Two of these, 11.7 mm apart, carry a robot finger's drives. Heights are below the swing axis, depths from the inner face.

- Gear, 20 x 11 mm, at 27: three M1.6 on an 8.3 mm radius. Its output bearing, 5 x 8 x 2 with a 9.2 x 0.6 flange, starts at depth 0.
- Motor, 21.2 x 10.4 mm, at 49.1: 4 mm pilot, three M1.6 on a 7.5 mm radius, shaft outward, adjustable ±0.2.
- Sliding post on the inner face: foot 20.2 wide, 2 thick, down to 19.3, moving ±0.3; two M2.5 at ±8, 16.2.
- Spacers with 2 mm spigots at ±8, 38.7.
- Palm at 64.1: M2 at ±8.3, depth 10.2; 2.5 mm dowels at ±4.3, depth 10; circuit board, M1.6 at 8.3, depth 3.
- Side plates, 1.5 mm, on both flanks: M1.6 at 38 and 61.3, depth 6.5; fingers 26.5 apart.
- Belt pull 90 N.
- 500 a year.

Width is the tight dimension. I make the frame 21.66 mm wide, so that with both side plates it measures 24.66 mm and clears the next finger by 1.84 mm. The 20 mm gear seat then keeps 0.83 mm of wall at each flank. That asks for a strong alloy and a clean cut, so the frame is milled from 7075.

The depth of 13 mm is the gear's 11 mm plus a 2 mm web that takes its screws. The motor hangs from a 2 mm wall at the outer face. Its 22.2 mm pocket is wider than the frame and opens through both flanks. Pilot and screw holes are slots, so the motor can slide to tension its belt.

At the top the frame thins to 5 mm. A slideway 2 mm deep takes the post flush and leaves 3 mm under the clamping screws. The gear's seat and its bearing's are cut in one set-up, because the output shaft runs through both.

CAD program (build123d, mm):

```python
"""Base frame."""

from math import cos, radians, sin
from build123d import *

LEAD_IN = 0.3
CUTTER_R = 0.8  # smallest inside corner
FIT = 0.03  # play of a keyed or piloted fit
BOND = 0.02  # play of a reamed or turned fit that takes retaining compound
BEARING_D = 8
BEARING_W = 2
FLANGE_D = 9.2
FLANGE_T = 0.6
SEAT_D = BEARING_D + BOND
MOTOR_PILOT = 4
MOTOR_SLIDE = 0.2  # each motor slides so far both ways in its slots, to tension its belt
ROTOR_GAP = 0.3
PRESS = 0.02
BASE_L = 64.1
BASE_W = 24.66
FRAME_T = 13
SIDE_T = 1.5
FRAME_HALF = BASE_W / 2 - SIDE_T
POST_T = BEARING_W
POST_FOOT, POST_SOLE, POST_FOOT_HALF = 13.8, 19.3, 10.1  # drop of the top and the bottom of a post's foot, and its half width
POST_SLIDE = 0.3
POST_SCREWS, EAR_T = [(side * 8, -16.2) for side in (-1, 1)], 5  # they clamp a post's foot to the frame's ears, from outside
GEAR_DROP, MOTOR_DROP = 27, 49.1
BASE_GEAR = (20, 11)
FRAME_SPACERS = [(side * 8, -38.7) for side in (-1, 1)]
SPACER_SPIGOT = (2, 1.8)
BASE_MOTOR = (21.2, 10.4)
BASE_MOTOR_WALL = 2
MOTOR_LEAD_D = 3.6
GEAR_SCREWS = [(8.3, 0), (-8.3, 0), (0, -8.3)]
BASE_MOTOR_SCREWS = [(7.5 * cos(radians(a)), 7.5 * sin(radians(a))) for a in (90, 210, 330)]
SIDE_SCREWS = [(-38, 6.5), (-61.3, 6.5)]
SEAT_SCREW = (8.3, 10.2)
SEAT_DOWEL = (4.3, 10)  # every frame has both seats, but only the front one of a finger's two frames gets dowels, so that the finger seats one way round
DOWEL = (2.5, 6)
BOARD_SCREW = (8.3, 3)
THREADS = {1.6: (0.35, 1.8, 3, 1.6), 2: (0.4, 2.4, 3.8, 2), 2.5: (0.45, 2.9, 4.5, 2.5), 3: (0.5, 3.4, 5.5, 3), 6: (1, 6.6, 10, 6)}
SUNK_HEAD = 3
ON_FLOOR = (Align.CENTER, Align.CENTER, Align.MIN)
HANGING = (Align.CENTER, Align.CENTER, Align.MAX)
FLIP = Rot(180, 0, 0)


def facing(point, normal):
    """A place on a face, with Z pointing out of it."""
    return Plane(origin=point, z_dir=normal).location


def disc(d, z0, z1, at=((0, 0),), mode=Mode.ADD):
    with Locations([(x, y, z0) for x, y in at]):
        Cylinder(d / 2, z1 - z0, align=ON_FLOOR, mode=mode)


def bore(d, z0, z1, at=((0, 0),)):
    disc(d, z0, z1, at, Mode.SUBTRACT)


def pad(sketch, z0, z1, mode=Mode.ADD):
    extrude(Pos(0, 0, z0) * sketch, amount=z1 - z0, dir=(0, 0, 1), mode=mode)


def pocket(sketch, z0, z1):
    pad(sketch, z0, z1, Mode.SUBTRACT)


def drilled(d, depth, places):
    with Locations(places):
        Cylinder(d / 2, depth, align=HANGING, mode=Mode.SUBTRACT)


def tapped(d, depth, places):
    """A blind thread, with the tap drill two pitches deeper."""
    pitch = THREADS[d][0]
    drilled(d, depth, places)
    drilled(d - pitch, depth + 2 * pitch, places)


def lead_in(d, places, size=LEAD_IN):
    with Locations(places):
        Cone(d / 2, d / 2 + size, size, align=HANGING, mode=Mode.SUBTRACT)


def countersunk(depth, places):
    clear = THREADS[1.6][1]
    drilled(clear, depth, places)
    lead_in(clear, places, (SUNK_HEAD - clear) / 2)


def bearing_seat(sunk, places, d=SEAT_D, recess_d=FLANGE_D + 0.5):
    """The seat of a flanged bearing, under a recess for its flange."""
    drilled(recess_d, sunk, places)
    drilled(d, sunk + BEARING_W, places)
    lead_in(d, [at * Pos(0, 0, -sunk) for at in places])


def dowel_seats(places):
    """Half of a dowel is pressed into each."""
    drilled(DOWEL[0] - PRESS, DOWEL[1] / 2, places)


def slotted(d, z0, z1, at, angle=0, slide=MOTOR_SLIDE):
    """Holes in which a motor or a post slides."""
    with BuildSketch(mode=Mode.PRIVATE) as s:
        with Locations(at):
            SlotCenterToCenter(2 * slide, d, angle)
    pocket(s.sketch, z0, z1)


def outline(rects=(), circles=(), corner=0, hollow=0):
    """Rectangles (x0, x1, y0, y1) and circles (x, y, r) as one sketch, its outer and inner corners rounded."""
    with BuildSketch() as s:
        for x0, x1, y0, y1 in rects:
            with Locations(((x0 + x1) / 2, (y0 + y1) / 2)):
                Rectangle(x1 - x0, y1 - y0)
        for x, y, r in circles:
            with Locations((x, y)):
                Circle(r)
    return rounded(s.sketch, corner, hollow)


def rounded(sketch, corner=0, hollow=0):
    """The sketch with a radius on each outer corner and another in each inner corner."""
    face = sketch.face()
    for radius, outer in ((corner, True), (hollow, False)):
        picked = []
        for v in face.vertices() if radius else []:
            at = Vector(v)
            ways = [e % t * (1 - 2 * t) for e in face.edges() for t in (0, 1) if (e @ t - at).length < 1e-5]
            between = ways[0] + ways[1]
            if between.length > 0.05 and face.is_inside(at + between.normalized() * 0.02) == outer:
                picked.append(v)
        if picked:
            face = face.fillet_2d(radius, picked)
    return Sketch([face])


def about(centre, points):
    return [(centre[0] + x, centre[1] + y) for x, y in points]


def base_frame_threads():
    """Size, depth and places of the threads for the side plates, the seat and the board."""
    return [(1.6, 4.1, [facing((side * FRAME_HALF, y, z), (side, 0, 0)) for y, z in SIDE_SCREWS for side in (-1, 1)]),
            (2, 5.2, [facing((side * SEAT_SCREW[0], -BASE_L, SEAT_SCREW[1]), (0, -1, 0)) for side in (-1, 1)]),
            (1.6, 3.8, [facing((BOARD_SCREW[0], -BASE_L, BOARD_SCREW[1]), (0, -1, 0))])]


def base_frame_dowels():
    return [facing((side * SEAT_DOWEL[0], -BASE_L, SEAT_DOWEL[1]), (0, -1, 0)) for side in (-1, 1)]


gear, motor = (0, -GEAR_DROP), (0, -MOTOR_DROP)
motor_r, guide = BASE_MOTOR[0] / 2 + ROTOR_GAP, POST_FOOT_HALF + FIT
with BuildPart() as p:
    block, barrel = [(-FRAME_HALF, FRAME_HALF, -BASE_L, -GEAR_DROP)], [(*gear, FRAME_HALF)]
    pad(outline([(-FRAME_HALF, FRAME_HALF, -BASE_L, -POST_FOOT)], corner=0.5), 0, EAR_T)
    pad(outline(block, barrel, 0.5), 0, FRAME_T)
    bore(BASE_GEAR[0], BEARING_W, FRAME_T, [gear])
    lead_in(BASE_GEAR[0], [(*gear, FRAME_T)])
    bearing_seat(FLANGE_T, [Pos(*gear) * FLIP])
    pocket(outline([(-guide, guide, -POST_SOLE - POST_SLIDE, 0)], corner=CUTTER_R), 0, POST_T)  # the post's slideway
    slotted(THREADS[2.5][1], 0, EAR_T, POST_SCREWS, 90, POST_SLIDE)
    bore(2 * (motor_r + MOTOR_SLIDE), 0, FRAME_T - BASE_MOTOR_WALL, [motor])
    pocket(outline([(-BASE_W, BASE_W, -MOTOR_DROP - 4.5, -MOTOR_DROP + 4.5)]), 0, FRAME_T - BASE_MOTOR_WALL)
    slotted(MOTOR_PILOT + FIT, 0, FRAME_T, [motor], 90)
    slotted(THREADS[1.6][1], 0, FRAME_T, about(motor, BASE_MOTOR_SCREWS), 90)
    countersunk(BEARING_W, [Pos(at) * FLIP for at in about(gear, GEAR_SCREWS)])
    bore(MOTOR_LEAD_D, 0, FRAME_T - BASE_MOTOR_WALL, [(0, -MOTOR_DROP - motor_r)])  # way of the motor's lead
    bore(SPACER_SPIGOT[0], 0, SPACER_SPIGOT[1] + 0.5, FRAME_SPACERS)
    dowel_seats(base_frame_dowels())
    for thread in base_frame_threads():
        tapped(*thread)

result = p.part
```
